- **Job:** carry a bought torch cleaner on the end of a bracket tube, where a welding robot calls for cleaning and wire cutting.
- **Cleaner:** 13 kg. Its foot is 204 x 174 mm, with four holes for M8 screws, put in from above, on 180 x 150 mm.
- **Tube:** 80 mm wide with a flat top. It runs from front to back under the middle of the foot and ends 85 mm ahead of the foot's centre.
- **Room:** the cleaner's waste tray hangs down from 104 mm ahead of the centre.
- **Surroundings:** spatter, wire ends and anti-spatter fluid.
- **Number:** 100 a year.

The tube is only 80 wide and the screws stand 180 apart, so something must spread the foot. A flat plate of 10 mm S235, laser-cut and welded onto the tube, is enough.

It measures 210 x 180 mm, 3 mm more than the foot all round. Its front edge lies 90 ahead of the centre and stays 14 mm behind the tray. The corners are rounded to 10 mm.

The four holes are tapped M8. They lie 50 mm outside the tube's sides, so screws can run through freely, and no one has to hold nuts underneath. Thickness follows from the thread, 1.25 diameters, and not from bending: half the weight, 65 N at 50 mm, gives about 1 MPa.

The part in CadQuery (millimetres):

```python
"""Cleaner plate. The cleaner's foot has four holes on 180 x 150."""

import cadquery as cq

result = (
    cq.Workplane("XY")
    .workplane(offset=-10)
    .rect(210, 180)
    .extrude(10)
    .edges("|Z")
    .fillet(10)
    .faces(">Z")
    .workplane(origin=(0, 0, 0))
    .rarray(180, 150, 2, 2)
    .hole(8)
)
```
